The body of a 16 in floor tom carries the head on its upper end and all the fittings on its side. It is nominally 16 in deep, and either end may take a head whose 406.4 mm bore must pass over the body and its 0.5 mm covering, which is 1.06 mm thick where its ends lap. Angles run from the front centreline. Eight fittings at each end, at 22.5 degrees and every 45 degrees on, have 6.7 mm posts 57.5 and 87.5 mm from that end. Three leg brackets at -52.5, 52.5 and 180 degrees have the same posts 79.5 and 127.5 mm above the lower end. All posts reach 4.3 mm into the body and are screwed from inside, where the washers must clamp the body and not the post. A 7.1 mm vent tube sits at 0 degrees, 205 mm up. The head presses on the edge with 2,400 N, and each upper fitting pulls 300 N toward it. We need 5,000 a year.

Plywood laminated round a form gives an even, light wall without a heavy joint. The outside is 402 mm, so with the covering on, the head's ring keeps 1.7 mm of room a side, and 1.1 mm at the lap. The wall is 5 mm: the posts stop 0.7 mm short of the inside, and the washers pull on wood.

Each end has a 2 mm round outside, for the film to bend over, and a 2 mm bevel at 45 degrees inside. The land left between them is 1 mm wide and carries 2,400 / (2π x 198.5 x 1) = 1.9 MPa. Both ends are cut alike, since either may take a head.

The 38 post holes are 7 mm, which leaves 0.3 mm for the jig's errors. The vent hole is 7.5 mm. All of them are radial, so the shell can be indexed under one drill. The depth is 404 mm.

CAD program (OpenSCAD, mm):

```openscad
// Shell.

$fn = 96;

DRUM_R = 201.5;
DEPTH = 404;
WRAP_T = 0.5;
WALL = 5;
SHELL_R = DRUM_R - WRAP_T;
BORE_R = SHELL_R - WALL;
// bearing edge: round outside, 45 degrees inside, a land of 1 between
EDGE_ROUND = 2;
EDGE_BEVEL = 2;
VENT_Z = 205;
VENT_HOLE = 7.5;
LUGS = 8;
LUG_INSET = 52;
LUG_ANGLES = [for (k = [0 : LUGS - 1]) 360 / LUGS * (k + 0.5)];
LUG_POSTS = [-5.5, -35.5];  // each post's place from LUG_INSET; minus is towards the middle of the shell
POST_HOLE = 7;
BRACKET_Z = 103.5;
BRACKET_ANGLE = 52.5;
BRACKET_POSTS = [-24, 24];
LEGS = [-BRACKET_ANGLE, BRACKET_ANGLE, 180];

SHELL_FN = 360;
ARC_STEP = 11.25;  // degrees between points on the rounded edges

// Each hole's angle from the front centreline, height and diameter
UPPER_LUG_HOLES = [for (a = LUG_ANGLES, y = LUG_POSTS) [a, DEPTH - LUG_INSET + y, POST_HOLE]];
LOWER_LUG_HOLES = [for (a = LUG_ANGLES, y = LUG_POSTS) [a, LUG_INSET - y, POST_HOLE]];
BRACKET_HOLES = [for (a = LEGS, y = BRACKET_POSTS) [a, BRACKET_Z + y, POST_HOLE]];
SHELL_HOLES = concat(UPPER_LUG_HOLES, LOWER_LUG_HOLES, BRACKET_HOLES, [[0, VENT_Z, VENT_HOLE]]);

// A radial cylinder through the wall, so many degrees from the front centreline.
module drill(angle, z, d) {
    rotate([0, 0, angle])
        translate([0, -(DRUM_R - 2 * WALL), z])
            rotate([90, 0, 0])
                cylinder(d = d, h = 4 * WALL);
}

// Points of a rounded outer edge, centred at height z.
function edge_arc(z, from) = [
    for (a = [from : ARC_STEP : from + 90])
        [SHELL_R - EDGE_ROUND + EDGE_ROUND * cos(a), z + EDGE_ROUND * sin(a)]
];

module wall_profile() {
    polygon(concat(
        [[BORE_R + EDGE_BEVEL, 0]],
        edge_arc(EDGE_ROUND, -90),
        edge_arc(DEPTH - EDGE_ROUND, 0),
        [
            [BORE_R + EDGE_BEVEL, DEPTH],
            [BORE_R, DEPTH - EDGE_BEVEL],
            [BORE_R, EDGE_BEVEL]
        ]
    ));
}

module shell() {
    difference() {
        rotate_extrude($fn = SHELL_FN) wall_profile();
        for (h = SHELL_HOLES) drill(h[0], h[1], h[2]);
    }
}

shell();
```
